Two hollow frame rails of a solar module meet in a 90° mitre, and one hidden piece must join them. 1,200,000 are needed a year.

Datum: the outer corner where the two rail chambers meet.

- Each chamber is 9.2 mm wide and 27.5 mm deep; beads on its floor and roof leave 26.6 mm.
- A drain hole opens in each chamber 61 mm from the datum and must stay free.
- The piece is pushed in along each rail and must not work out again. After pressing, each rail's inner wall is dented inward by 0.8 mm, with the dent's locking edge 20.4 mm from the datum; the piece must catch on it.
- It passes 665 N of snow load from one rail to the other, in the direction of the chambers' depth.
- It bonds the rails electrically.
- Outdoors, -40 to 85 °C.

All the detail lies in the plane of the L, so the key is a 6063-T6 extrusion sawn to 26.5 mm. That leaves 0.05 mm a side between the beads and keeps the two rail faces level. The same alloy as the rails avoids a galvanic pair, and bare metal carries the earth bond.

Each 50 mm leg ends 11 mm short of the drain. Five teeth, 0.8 mm high at 4 mm pitch, ramp toward the leg's tip and stand square toward the corner: they slide in and bite on the way out. The last square face lies at 20.4 mm, where the dent catches it.

The legs are hollow, with only a 1.4 mm web under the teeth. This web is extruded bowed and gives as the key goes in, so 0.4 mm of interference settles to 0.08 mm instead of bulging the rail. Tapered tips find the chambers.

The part in FreeCAD (millimetres):

```python
"""Corner key."""

import FreeCAD as App
import Part
from FreeCAD import Vector

DEPTH = 40
CELL_T = 0.2
GLASS_T, BACK_T = 3.2, 0.3
FRONT_T = 0.5
REAR_T = 0.7
SEALANT = 0.4
LIP = 2.4
CHAMBER = 9.2
FLANGE_T = 2
KEY_LEG, KEY_WALL, KEY_WEB, KEY_HOLLOW, KEY_LEAD = 50, 2.2, 1.4, (10, 47), 6
KEY_TIGHT = 0.08
KEY_GAP = 0.5
TEETH, TOOTH_FIRST, TOOTH_PITCH, TOOTH_H, TOOTH_RAMP, TOOTH_LAND = 5, 37, 4, 0.8, 1.5, 0.6
TOOTH_LAST = TOOTH_FIRST - (TEETH - 1) * TOOTH_PITCH - TOOTH_LAND
Z_GLASS = LIP + SEALANT
Z_FRONT = Z_GLASS + GLASS_T
Z_REAR = Z_FRONT + FRONT_T + CELL_T  # the cells' backs
Z_BACK = Z_REAR + REAR_T
Z_SKIN = Z_BACK + BACK_T
Z_SHELF = Z_SKIN + SEALANT
Z_KEY = Z_SHELF + LIP + KEY_GAP
KEY_H = DEPTH - FLANGE_T - KEY_GAP - Z_KEY


def prism(points, height):
    points = [Vector(x, y, 0) for x, y in points]
    return Part.Face(Part.makePolygon(points + points[:1])).extrude(Vector(0, 0, height))


def corner_key(bow=KEY_TIGHT):
    """Two hollow legs, with teeth that lean against pulling out. Drawn as pressed in: the extrusion die is cut to bow=0.4."""
    root, (near, far) = CHAMBER - TOOTH_H, KEY_HOLLOW
    tooth = [(TOOTH_RAMP, 0), (0, TOOTH_H), (-TOOTH_LAND, TOOTH_H), (-TOOTH_LAND, 0)]
    teeth = [(TOOTH_FIRST - n * TOOTH_PITCH + x, root + bow + y) for n in range(TEETH) for x, y in tooth]
    leg = [(KEY_LEG - KEY_LEAD, 0), (KEY_LEG, TOOTH_H), (KEY_LEG, root - TOOTH_H), (far, root), *teeth]

    under = root - KEY_WEB
    hollow = prism([(near, KEY_WALL), (far, KEY_WALL), (far, under), (TOOTH_FIRST, under + bow), (TOOTH_LAST, under + bow), (near, under)], KEY_H)
    ends = [e for e in hollow.Edges
            if e.BoundBox.ZLength > KEY_H / 2
            and min(abs(e.CenterOfMass.x - near), abs(e.CenterOfMass.x - far)) < 0.01]
    hollow = hollow.makeFillet(1.5, ends)
    other_hollow = hollow.mirror(Vector(0, 0, 0), Vector(1, -1, 0))

    body = prism([(TOOTH_H, 0), *leg, (root, root), *[(y, x) for x, y in reversed(leg)], (0, TOOTH_H)], KEY_H)
    bore = Part.makeCylinder(near / 2 - KEY_WALL, KEY_H, Vector(near / 2, near / 2, 0))
    return body.cut(hollow).cut(other_hollow).cut(bore)


result = corner_key()
Part.show(result)
```
